A servo motor's encoder room is closed by a cast cover with four M3 screws. This part keeps dust out of the joint (IP50) and must come off with the cover.

- Origin on the shaft's axis, y up. The joint's outline is symmetric about x = 0. Its right half runs through (34.7, 43.1), (34.7, 13.4), (40.9, 13.4), (40.9, -13.4), (34.7, -13.4), (34.7, -26.9), (26.9, -26.9) and (26.9, -43.4).
- The wall it seals against is 3.2 mm wide, and wider at the screws. Just below the corners at (±26.9, -26.9) it narrows to about 2.4 mm.
- Screws at (±30, 31.7) and (±22.3, -38.3). Round each, the cover has a boss 1 mm high, 6.0 mm across at its tip and 6.2 mm at its root, which meets the wall metal to metal.
- -30 to 100 °C, opened only for service.
- 10,000 a year.

The bosses fix the closed gap at 1 mm, so the seal's thickness sets its squeeze. I take closed-cell EPDM foam 1.5 mm thick, which is pressed by a third. It seals on as-cast faces with little screw force, where solid rubber would push a thin cover up between its screws.

It is die-cut from self-adhesive sheet in one stroke, with the adhesive toward the cover. The outer edge follows the joint's outline. The opening leaves a strip 3.2 mm wide along the sides and foot, and 4 mm along the top, with lands round the screws. Where the wall narrows below the corners at (±26.9, -26.9), the strip does too, to about 2.5 mm.

The four holes are 5.8 mm, a little smaller than the bosses. The foam therefore grips them, which places the gasket while it is stuck down and holds it if the adhesive ages. The narrowest foam beside a hole is about 1.7 mm.

CAD program (FreeCAD, mm):

```python
"""Cover gasket."""

import math

import FreeCAD as App
import Part
from FreeCAD import Vector

DRAFT = 1
M3_CLEAR = 3.4
BODY = 88
LOBE = 55
FLOOR_Z = 134
BLOCK_END_Z = 166.5
BLOCK_W, BLOCK_WALL, PAD_Y = 70.5, 3.2, 43.6
EAR_W, EAR_H = 83, 28  # side ears of the rear block
COVER_SCREWS = [(30, 31.7), (-30, 31.7), (-22.3, -38.3), (22.3, -38.3)]
GASKET_T = 1.5
GASKET_HOLE = 5.8


def slope(angle, run):
    return run * math.tan(math.radians(angle))


def mirrored(half):
    """A whole outline from its right half, top to bottom."""
    return half + [(-x, *rest) for x, *rest in reversed(half)]


def outline(corners):
    """A face through corners (u, v, radius)."""
    arcs = []
    for before, (u, v, r), after in zip(corners[-1:] + corners[:-1], corners, corners[1:] + corners[:1]):
        corner = Vector(u, v, 0)
        back = (Vector(before[0], before[1], 0) - corner).normalize()
        ahead = (Vector(after[0], after[1], 0) - corner).normalize()
        half = back.getAngle(ahead) / 2
        reach = r / math.tan(half)
        middle = corner + (back + ahead).normalize() * (r / math.sin(half) - r)
        arcs.append((corner + back * reach, middle, corner + ahead * reach))
    edges = []
    for arc, following in zip(arcs, arcs[1:] + arcs[:1]):
        edges.append(Part.Arc(*arc).toShape())
        edges.append(Part.LineSegment(arc[2], following[0]).toShape())
    return Part.Face(Part.Wire(edges))


def block_corners(inset, top):
    """The rear block's outline, drawn in by inset."""
    w, e, h, b, low = (v / 2 - inset for v in (BLOCK_W, EAR_W, EAR_H, LOBE, BODY))
    return mirrored([(w, top, 1), (w, h, 2.5), (e, h, 3), (e, -h, 3), (w, -h, 2.5), (w, -b, 1.4), (b, -b, 6), (b, -low, 2.5)])


BLOCK_INSET = slope(DRAFT, BLOCK_END_Z - FLOOR_Z)


def cover_corners():
    return block_corners(BLOCK_INSET, PAD_Y - 0.5)


def gasket_opening():
    w, e, h, b, low = (v / 2 - BLOCK_INSET - BLOCK_WALL for v in (BLOCK_W, EAR_W, EAR_H, LOBE, BODY))
    (top_x, top_y), (foot_x, foot_y), roof, land = COVER_SCREWS[0], COVER_SCREWS[3], PAD_Y - 4.5, M3_CLEAR / 2 + 3.1
    return mirrored([(top_x - land, roof, 2), (top_x - land, top_y - land, 3), (w, top_y - land, 2), (w, h, 3), (e, h, 1.5), (e, -h, 1.5), (w, -h, 3),
                     (w, -b, 2), (b + 3, -b - 1, 4), (b, foot_y + land, 2), (foot_x - land, foot_y + land, 3), (foot_x - land, -low, 2)])


gasket = outline(cover_corners()).extrude(Vector(0, 0, GASKET_T))
gasket = gasket.cut(outline(gasket_opening()).extrude(Vector(0, 0, GASKET_T)))
for x, y in COVER_SCREWS:
    gasket = gasket.cut(Part.makeCylinder(GASKET_HOLE / 2, GASKET_T + 2, Vector(x, y, -1)))

result = gasket
Part.show(result)
```
